A hand lever disengages the spindle clutch of a crankshaft welding machine, 25 a year. It turns in a horizontal plane on an M10 bolt, which is the datum. The spindle axis lies 280 mm behind the bolt; on it slides a sleeve with a groove 16 wide, 70 across its floor and 100 across its rim, which has to move 33 mm to the left. In front, the lever passes a slot 36 wide and 16 high in a cover whose outer face is 38 mm from the bolt, and the slot's edge should end the stroke. The lever must also be blocked while the spindle is unlocked: a 10 mm pin then hangs 157 mm to the right of the bolt and 11 behind it, and moves out to 197 when the spindle is locked. Allow for a 200 N pull by hand.

The lever needs three arms in one plane, so I cut it in one piece from 12 mm S235 plate by laser and drill the pivot to 10.5. The plate leaves 2 mm above and below in the slot.

The rear arm reaches 235 mm, and 8 degrees of swing move its tip 235 × sin 8° = 33 mm. Its tip is a 14 mm disc on an 8 mm neck, so it can tilt in the 16 mm groove. A bar 25 wide would meet the slot's edge at those same 8 degrees. But the disc first takes up 1 mm of play in the groove, so the sleeve would move only 32 mm, 1 mm too little. The bar is therefore 24.5 wide: it swings 8.4 degrees before it meets the edge, and the sleeve moves 235 × sin 8.4° − 1 = 33 mm.

The side finger is 184 mm long. It meets the pin at 157 after 1 mm of play, and passes 8 mm inside it at 197. The handle extends 220 mm forward. A pull of 200 N makes 44 N m at the pivot, about 40 MPa beside the hole. The finger tapers from 24.5 to 10 mm, as its bending moment falls toward the pin.

The part in CadQuery (millimetres):

```python
"""Clutch lever."""

import cadquery as cq

GROOVE_W = 16
LEVER_PIVOT_Y = -280
LEVER_TIP_Y = -45
LEVER_OUT = 220
LEVER_W = 24.5  # at 25 the slot would stop it before the sleeve has moved 33
LEVER_T = 12
FINGER_L = 184
FINGER_W = 10
FINGER_TIP = 40

reach = LEVER_TIP_Y - LEVER_PIVOT_Y

bar = (
    cq.Workplane("XY")
    .center(0, (reach - 60 - LEVER_OUT) / 2)
    .rect(LEVER_W, reach - 60 + LEVER_OUT)
    .extrude(LEVER_T)
    .edges("|Z")
    .fillet(4)
)
neck = (
    cq.Workplane("XY")
    .polyline([
        (-LEVER_W / 2, reach - 65),
        (LEVER_W / 2, reach - 65),
        (4, reach - 12),
        (4, reach),
        (-4, reach),
        (-4, reach - 12),
    ])
    .close()
    .extrude(LEVER_T)
)
tip = cq.Workplane("XY").moveTo(0, reach).circle((GROOVE_W - 2) / 2).extrude(LEVER_T)

finger = [
    (0, LEVER_W / 2),
    (FINGER_L - FINGER_TIP, FINGER_W / 2),
    (FINGER_L - 2, FINGER_W / 2),
    (FINGER_L, FINGER_W / 2 - 2),
]
finger_arm = (
    cq.Workplane("XY")
    .polyline([(x, -y) for x, y in finger] + finger[::-1])
    .close()
    .extrude(LEVER_T)
)

lever = (
    bar.union(neck)
    .union(tip)
    .union(finger_arm)
    .cut(cq.Workplane("XY").circle(10.5 / 2).extrude(LEVER_T))
)

result = lever
```
